Design the closure for an open-fronted gun cradle, worked daily by one gloved hand. The datum is the centre of the cradle's curve.
- The cradle's outside radius is 59 mm. Its legs run forward, 66 mm on the inner side and 56 mm on the outer; a cap adds 1.5 mm round the outer tip.
- The closure is held at the inner leg, in a 1 mm gap between cradle and bracket. Two M5 screws cross the gap 31 and 57 mm forward of the datum, with washers of 10 mm diameter. The screws must stay tight.
- Hook tape, 25 mm wide and 1.5 mm thick, covers the outside from 32.5 mm forward on the outer leg to 150 degrees round the back.
- Cases up to 180 mm deep and 60 mm thick stick out in front, and need 123 mm more length than an empty cradle.
- Pull: up to 120 N.
- 4,000 a year, replaceable.

Cases differ too much in depth for a fixed catch, so the closure is loop-faced webbing that sticks wherever it ends on the hook tape. It is 25 mm wide, to match the tape, and 1 mm thick, to fill the gap.

Clamped cloth would creep and let the screws loosen. The strap therefore has two 10 mm holes in which the washers sit, so the screws clamp metal to metal and the strap simply hangs on the washers. Beside each hole 15 mm of webbing remain, loaded to 120 / 15 = 8 N/mm². The end lies 20 mm beyond the last hole's centre, against tearing out.

From there it runs round the inner tip, across the mouth, round the capped tip and 150 degrees round the back. The long tail is what a deep case draws on. The last 20 mm have their pile pressed flat, so they never stick and a glove can find them.

The flat piece is about 410 mm long. A heated rule cuts and punches it, and seals the edges.

CAD program (FreeCAD, mm):

```python
"""Strap. Its root hangs on two washers, through which the screws clamp the cradle to the crossbar, metal on metal. Its loop face closes on the hook patch."""

import FreeCAD as App
import Part
from FreeCAD import Vector
from math import atan2, cos, degrees, radians, sin

SKIN = 1.5
CROSS_TIP = -23
SCREW_YS = (-14, 12)
STRAP_W, STRAP_T, STRAP_R = 25, 1, 1
RIBS, RIB_PITCH, RIB_DEEP = 28, 4, 0.15  # the webbing's weave, drawn across the mouth only
STRAP_WRAP = 150
STRAP_TAB = 20  # its pile is pressed flat, so that it stays free to peel by
STRAP_ROOT = 32  # the fixed end; like CROSS_TIP and SCREW_YS, its y counts from a line CRADLE_Y forward of the origin
CRADLE_R = 59
CRADLE_Y = 43
INNER_LEG, OUTER_LEG = CRADLE_Y - CROSS_TIP, 56
COVER_R = 3
PATCH_T = SKIN  # hook tape under the strap's tail, flush with the tip cover
STRAP_WASHER_D = 10
STRAP_IN = Vector(-CRADLE_R + STRAP_R, -INNER_LEG, 0)  # centres of its two corners
STRAP_OUT = Vector(CRADLE_R + SKIN - COVER_R, -OUTER_LEG - SKIN + COVER_R, 0)
STRAP_SLANT = degrees(atan2((STRAP_OUT - STRAP_IN).y, (STRAP_OUT - STRAP_IN).x) - atan2(COVER_R - STRAP_R, (STRAP_OUT - STRAP_IN).Length))


def polar(radius, angle):
    return Vector(radius * cos(radians(angle)), radius * sin(radians(angle)), 0)


def screw_places():
    """On the outside of the cradle's inner leg, with z into the cradle."""
    into = App.Rotation(Vector(0, 0, 1), Vector(1, 0, 0))
    return [App.Placement(Vector(-CRADLE_R, y - CRADLE_Y, 0), into) for y in SCREW_YS]


normal, tail = STRAP_SLANT - 90, CRADLE_R + PATCH_T
bends = [  # centre, inner radius, first and last angle
    (STRAP_IN, STRAP_R, 180, 270 + STRAP_SLANT),
    (STRAP_OUT, COVER_R, normal, 0),
    (Vector(0, 0, 0), tail, 0, STRAP_WRAP),
]
tab = polar(STRAP_TAB, STRAP_WRAP + 90)

# the loop face, from the root to the tab
root = Vector(-CRADLE_R, STRAP_ROOT - CRADLE_Y, 0)
outline = []
point = root
for centre, radius, first, last in bends:
    start, end = centre + polar(radius, first), centre + polar(radius, last)
    outline.append(Part.LineSegment(point, start).toShape())
    outline.append(Part.Arc(start, centre + polar(radius, (first + last) / 2), end).toShape())
    point = end
end = polar(tail, STRAP_WRAP) + tab
outline.append(Part.LineSegment(point, end).toShape())
point = end

# the outside, from the tab back to the root
end = polar(tail + STRAP_T, STRAP_WRAP) + tab
outline.append(Part.LineSegment(point, end).toShape())
point = end
for centre, radius, first, last in reversed(bends):
    start, end = centre + polar(radius + STRAP_T, last), centre + polar(radius + STRAP_T, first)
    outline.append(Part.LineSegment(point, start).toShape())
    outline.append(Part.Arc(start, centre + polar(radius + STRAP_T, (first + last) / 2), end).toShape())
    point = end
end = Vector(-CRADLE_R - STRAP_T, STRAP_ROOT - CRADLE_Y, 0)
outline.append(Part.LineSegment(point, end).toShape())
outline.append(Part.LineSegment(end, root).toShape())

strap = Part.Face(Part.Wire(outline)).extrude(Vector(0, 0, STRAP_W))
strap.translate(Vector(0, 0, -STRAP_W / 2))
for place in screw_places():
    washer = Part.makeCylinder(STRAP_WASHER_D / 2, STRAP_T, Vector(0, 0, -STRAP_T))
    strap = strap.cut(washer.transformed(place.toMatrix()))

middle = (STRAP_IN + STRAP_OUT) * 0.5 + polar((STRAP_R + COVER_R) / 2 + STRAP_T, normal)
ribs = Part.makeCompound([
    Part.makeBox(
        RIB_PITCH / 2, 2 * RIB_DEEP, STRAP_W,
        Vector((i - (RIBS - 1) / 2) * RIB_PITCH - RIB_PITCH / 4, -RIB_DEEP, -STRAP_W / 2),
    )
    for i in range(RIBS)
])
ribs.Placement = App.Placement(middle, App.Rotation(Vector(0, 0, 1), STRAP_SLANT))
strap = strap.cut(ribs)

result = strap
Part.show(result)
```
